An accessory socket has to be held upright in the gap between a drone's battery bay and its hub, where a hand pushes the plug in with up to 50 N. With the datum at the middle of the crossbar's top edge, the bar has M3 threads at 40 mm to each side, 5 mm below that edge; 14 mm round hangers rise from it at 55.5 mm to each side and cross the plane in which the socket must be held, and the hub is 32 mm above. The socket's body is 20 x 11 mm, centred 22 mm to one side and 16 mm up, with M3 flange screws 14.5 mm to each side of its centre; 150 a year.

The hangers leave 97 mm between them, so the plate is 92 mm wide and clears each by over 2 mm. It is 39 mm high: 10 mm lie against the crossbar, and the top stops 3 mm under the hub.

A flat piece needs no bends, so it is laser-cut complete from 2 mm 6061 sheet. The socket's opening is 20.5 x 11.5 mm, with 3.4 mm holes for its flange screws and for the two screws into the bar. On the other side is a 30 x 16 mm window.

Pushing the plug bends the plate backward, away from the bar. The worst place is at the nearer of the two screws in the bar, 21 mm below the push. The socket sits 22 mm off the middle, so this screw takes 62/80 of the push, 39 N, on half the plate's width: 39 N x 21 mm / 28 mm³ = 29 MPa. 6061-T6 yields at about 240 MPa, so 2 mm is ample.

The part in CadQuery (millimetres):

```python
"""Inlet plate. y is the height above the ground: the middle of the crossbar's top edge is at x = 0, y = 657."""

import cadquery as cq

CLEAR = {2.5: 2.9, 3: 3.4, 4: 4.5, 5: 5.5, 6: 6.6}  # clearance holes
PANEL_T = 2
BAY_TOP = 657
BEAM = 10
BEAM_INNER_X = 40
INLET, INLET_W, INLET_TOP, INLET_WINDOW = (22, 673), 92, 686, (30, 16, 2, -27, 669)
ACCESSORY_SOCKET = (20, 11, 6, 12)
SOCKET_EAR = 4.5
SIDES = (-1, 1)


def oblong(w, h, r, x=0.0, y=0.0):
    return (
        cq.Workplane("XY")
        .box(w, h, PANEL_T, centered=(True, True, False))
        .edges("|Z")
        .fillet(r)
        .translate((x, y, 0))
    )


INLET_SCREWS = [(side * BEAM_INNER_X, BAY_TOP - BEAM / 2) for side in SIDES]


def socket_ears(size, x=0, y=0):
    return [(x + side * (size[0] / 2 + SOCKET_EAR), y) for side in SIDES]


size = ACCESSORY_SOCKET
centre = INLET

low = BAY_TOP - BEAM
opening = oblong(size[0] + 0.5, size[1] + 0.5, 2, *centre)
screws = (
    cq.Workplane("XY")
    .pushPoints(INLET_SCREWS + socket_ears(size, *centre))
    .circle(CLEAR[3] / 2)
    .extrude(PANEL_T)
)

result = (
    oblong(INLET_W, INLET_TOP - low, 3, 0, (low + INLET_TOP) / 2)
    .cut(screws)
    .cut(opening)
    .cut(oblong(*INLET_WINDOW))
)
```
